Each slot of a 220 V motor stator needs a liner between the steel and two coil sides of 0.63 mm enamelled wire. The wound stator is flash-tested at 1,800 V.

- Twelve slots lie 30° apart. Each flank is parallel to its tooth's centre line and 3 mm from it, running from 24 to 32.6 mm from the motor axis, measured along the tooth.
- The floor is square to each flank and meets in a shallow ridge at the slot's middle. Floor corners have a 0.5 mm radius.
- The tooth tips leave a mouth 2.4 mm wide. A winding needle 1.7 mm wide must pass through it with the liner in place.
- The steel is 60 mm long, with a 2.5 mm insulator of the same slot shape at each end.
- A separate wedge later closes the mouth and can overlap the liner.
- Quantity: 120,000 a year.

The liner must cover all the steel that a wire can touch and take as little copper room as possible. A class F laminate of PET film and fleece, 0.25 mm thick, does this and can be cut from the roll and folded, with no mould.

The fold follows the slot exactly: along one tooth tip, down the flank, across the ridged floor and back. The outside radius of the folds is 0.5 mm, to match the slot's corners.

Each lip is 2.35 mm long, measured from the flank. The underside of the tooth tip is about 2.2 mm, so the film stands about 0.16 mm past the steel edge and keeps the wire off it. The opening between the lips is still about 2.1 mm, which leaves the needle 0.2 mm a side. The later wedge has these lips to lap over.

The length is 65 mm: the steel and both end insulators. The film therefore bridges the joints between steel and insulator.

The model, in FreeCAD:

```python
"""Slot liner."""

import FreeCAD as App
import Part
from FreeCAD import Vector
from math import cos, radians, sin, tan

SHEET_T = 0.5
SHEETS = 120
STACK_L = SHEET_T * SHEETS
SLOTS = 12
TOOTH_W = 6
TOOTH_FROM = 24
TOOTH_TO = 32.6
SLOT_MOUTH = 2.4
SLOT_R = 0.5
LINER_T = 0.25
LINER_LIP = 2.35
INSULATOR_T = 2.5
LINER_L = STACK_L + 2 * INSULATOR_T


def turned(corners, angle):
    c, s = cos(radians(angle)), sin(radians(angle))
    return [(x * c - y * s, x * s + y * c, *rest) for x, y, *rest in corners]


def lean(depth, angle):
    return depth * tan(radians(angle))


def outline(corners):
    """A face through corners (x, y, radius)."""
    points = [Vector(x, y, 0) for x, y, _ in corners]
    bends = []
    for i, (_, _, radius) in enumerate(corners):
        point = points[i]
        back = (points[i - 1] - point).normalize()
        ahead = (points[(i + 1) % len(points)] - point).normalize()
        half = back.getAngle(ahead) / 2
        setback = radius / tan(half)
        middle = point + (back + ahead).normalize() * (radius / sin(half) - radius)
        bends.append((point + back * setback, middle, point + ahead * setback, radius))

    edges = []
    for i, (start, middle, end, radius) in enumerate(bends):
        edges.append(Part.LineSegment(bends[i - 1][2], start).toShape())
        if radius > 0:
            edges.append(Part.Arc(start, middle, end).toShape())
    return Part.Face(Part.Wire(edges))


def slot_corners(inset=0):
    """The half of a slot beside the tooth that lies along X: tooth tip, flank and floor."""
    return [(TOOTH_FROM + inset, lean(TOOTH_FROM, 180 / SLOTS) - SLOT_MOUTH / 2 / cos(radians(180 / SLOTS))),
            (TOOTH_FROM + inset, TOOTH_W / 2 + inset), (TOOTH_TO - inset, TOOTH_W / 2 + inset), (TOOTH_TO - inset, lean(TOOTH_TO - inset, 180 / SLOTS))]


def liner_corners(inset, radius):
    """One face of a slot liner, from lip to lip."""
    _, root, floor, ridge = slot_corners(inset)
    side = turned([(root[0], TOOTH_W / 2 + LINER_LIP, 0), (*root, radius), (*floor, radius)], -180 / SLOTS)
    return side + turned([(*ridge, radius)], -180 / SLOTS) + [(x, -y, r) for x, y, r in side[::-1]]


liner = outline(liner_corners(0, SLOT_R) + liner_corners(LINER_T, SLOT_R - LINER_T)[::-1]).extrude(Vector(0, 0, LINER_L))

result = liner
Part.show(result)
```
